A servo motor turns the first axis of a welding robot through one gear pair and a 32.54:1 reducer. This part is the small wheel on the motor's shaft. Distances run along the shaft from the motor's mounting face.

- Shaft: 22 mm diameter, from a shoulder at 7 to its end at 55. Its 6 mm key stands 2.5 out, from 11 to 52. An M6 thread in the end takes a screw and a 30 mm washer.
- Mating gear: module 2, 80 teeth, 20°, hardened, with teeth from 40 to 56 and its axis 102 from the shaft.
- Play in the mesh: 0.14, of which the gear's teeth give 0.07.
- The motor is fitted with this wheel on, through a 52 mm hole.
- Peak torque at the robot's axis: 1,225 N m. Shaft speed: up to 2,860 rpm, in grease.
- Tooth flanks cannot be ground or lapped.
- 400 a year.

A centre distance of 102 at module 2 leaves 22 teeth. The tip circle is then 48, which passes the 52 hole. Peak torque gives 1,225 / 32.54 / 0.080 = 471 N on a tooth, or about 45 MPa at its root over the 16 in mesh. Strength is ample; wear against a hard gear at 2,860 rpm is what asks for a case-hardened 16MnCr5.

The blank is turned, its keyway broached, its teeth hobbed and thinned by 0.07, and after hardening only the bore is ground. The teeth are 19 wide and end level with the gear's at 56. Behind them a 36 hub, smaller than the 39 root circle, lets the hob run out. It reaches back to the shaft's shoulder, 49 in all, so the end screw clamps the wheel against it. The wheel ends 1 beyond the shaft, so the washer presses on the wheel and not on the shaft. At the keyway's corners 3.9 of hub wall is left.

The model, in build123d:

```python
"""J1 pinion. z = 0 is its toothed end, 56 from the motor's mounting face, and z runs back toward the motor."""

import math
from build123d import *

KEY = {3: (1.2, 1.4), 4: (1.5, 1.8), 5: (2, 2.3), 6: (2.5, 2.8)}  # DIN 6885, by width: how far it stands out of the shaft, and the depth of the hub's keyway
BACKLASH = {"J1": 0.07, "J6": 0.035}  # off the teeth of each wheel: fits and hardening may close the centres by 0.19 and 0.1 before a pair binds
MOTOR = {
    130: dict(corner=165, flange=12, spigot=110, pilot=5, pcd=145, screw=8, shaft=22, reach=55, key=6, stator=112, brake=154, length=200, cap=80, plug=30),
    80: dict(corner=104, flange=8, spigot=70, pilot=3, pcd=90, screw=6, shaft=19, reach=35, key=6, stator=112, brake=156, length=186, cap=66, plug=22),
    60: dict(corner=80, flange=7, spigot=50, pilot=3, pcd=70, screw=5, shaft=14, reach=30, key=5, stator=84, brake=120, length=142, cap=54, plug=16),
    40: dict(corner=54, flange=6, spigot=30, pilot=2.5, pcd=46, screw=4, shaft=8, reach=26, key=3, stator=62, brake=92, length=112, cap=38, plug=10),
}
J1_MODULE = 2
J1_PINION_TEETH = 22
Z = Vector(0, 0, 1)
ORIGIN = Vector(0, 0, 0)


def at_z(z):
    return Plane.XY.offset(z)


def polar(r, degrees):
    return r * math.cos(math.radians(degrees)), r * math.sin(math.radians(degrees))


def rounded(corners):
    """Corners (u, v) or (u, v, radius), anticlockwise, as the circles that the outline wraps."""
    points, circles = [Vector(c[0], c[1]) for c in corners], []
    for k, corner in enumerate(corners):
        a, b = (points[k] - points[k - 1]).normalized(), (points[(k + 1) % len(points)] - points[k]).normalized()
        r = math.copysign(corner[2] if len(corner) > 2 else 0, a.cross(b).Z)
        centre = points[k] + Z.cross(a + b) * (r / (1 + a.dot(b)))
        circles.append((centre.X, centre.Y, r))
    return circles


def oblong(u0, u1, v0, v1, r=0):
    return rounded([(u0, v0, r), (u1, v0, r), (u1, v1, r), (u0, v1, r)])


def outline(plane, circles, inset=0):
    """The face whose edge wraps circles (u, v, radius) anticlockwise; a negative radius is a hollow."""
    circles = [(Vector(u, v), r - inset) for u, v, r in circles]
    if len(circles) == 1:
        return Face(Wire.make_circle(circles[0][1], plane.shift_origin(plane.from_local_coords(circles[0][0]))))
    sides = []
    for (a, ra), (b, rb) in zip(circles, circles[1:] + circles[:1]):
        along, lean = (b - a).normalized(), (ra - rb) / (b - a).length
        sides.append(along * lean + along.cross(Z) * math.sqrt(1 - lean ** 2))
    edges, place = [], plane.from_local_coords
    for k, (centre, r) in enumerate(circles):
        before, after, (following, r_next) = sides[k - 1], sides[k], circles[(k + 1) % len(circles)]
        if r:
            sweep = math.degrees(math.atan2(before.cross(after).Z, before.dot(after))) % math.copysign(360, r)
            edges.append(Edge.make_three_point_arc(*(place(centre + before.rotate(Axis.Z, sweep * f) * r) for f in (0, 0.5, 1))))
        edges.append(Edge.make_line(place(centre + after * r), place(following + after * r_next)))
    return Face(Wire(edges))


def prism(at, circles, start, end, inset=0):
    return Solid.extrude(outline(at(start), circles, inset), at(end).origin - at(start).origin)


def spun(profile, origin=ORIGIN, way=Z):
    """A body of revolution; profile is (radius, height) or (radius, height, corner radius), anticlockwise."""
    frame = Plane(origin, z_dir=way)
    return Solid.revolve(outline(Plane(origin, x_dir=frame.x_dir, z_dir=-frame.y_dir), rounded(profile)), 360, Axis(origin, way))


def cut(*solids):
    add(list(solids), mode=Mode.SUBTRACT)


J1_PINION_LENGTH = 49
J1_PINION_FACE = 19
J1_PINION_PROFILE = [(MOTOR[130]["shaft"] / 2, 0), (J1_MODULE * (J1_PINION_TEETH + 2) / 2, 0), (J1_MODULE * (J1_PINION_TEETH + 2) / 2, J1_PINION_FACE), (18, J1_PINION_FACE),
                     (18, J1_PINION_LENGTH - 1), (17, J1_PINION_LENGTH), (MOTOR[130]["shaft"] / 2 + 0.5, J1_PINION_LENGTH), (MOTOR[130]["shaft"] / 2, J1_PINION_LENGTH - 0.5)]


def tooth_gap(module, teeth, backlash, shift=0):
    """An involute gap of 20 degrees, on +x."""
    r, pressure = module * teeth / 2, math.radians(20)
    base, root, tip = r * math.cos(pressure), r - (1.25 - shift) * module, r + (1.25 + shift) * module
    half = (module * (math.pi / 2 - 2 * shift * math.tan(pressure)) + backlash) / (2 * r)
    def involute(radius):
        angle = math.acos(min(base / radius, 1))
        return math.tan(angle) - angle
    def flank(radius, side):
        return Vector(*polar(radius, side * math.degrees(half - involute(r) + involute(radius))))
    start = max(base, root)
    edges = [Edge.make_spline([flank(start + (tip - start) * (k / 5) ** 1.5, side) for k in range(6)]) for side in (-1, 1)]
    edges += [Edge.make_line(flank(radius, -1), flank(radius, 1)) for radius in (root, tip)]
    edges += [Edge.make_line(flank(root, side), flank(start, side)) for side in (-1, 1) if start > root]
    return Wire(edges)


def all_round(gap, teeth):
    """The gaps of a wheel that has a tooth on +x."""
    return [gap.rotate(Axis.Z, 360 * (k + 0.5) / teeth) for k in range(teeth)]


def tooth_gaps(module, teeth, backlash, low, high):
    """What the hob takes away."""
    return all_round(Solid.extrude(Face(Pos(0, 0, low) * tooth_gap(module, teeth, backlash)), Z * (high - low)), teeth)


def keyway(bore, key, low, high):
    cut(prism(at_z, oblong(0, bore / 2 + KEY[key][1], -key / 2, key / 2), low, high))


with BuildPart() as pinion:
    add(spun(J1_PINION_PROFILE))
    cut(*tooth_gaps(J1_MODULE, J1_PINION_TEETH, BACKLASH["J1"], 0, J1_PINION_FACE))
    keyway(MOTOR[130]["shaft"], MOTOR[130]["key"], 0, J1_PINION_LENGTH)

result = pinion.part
```
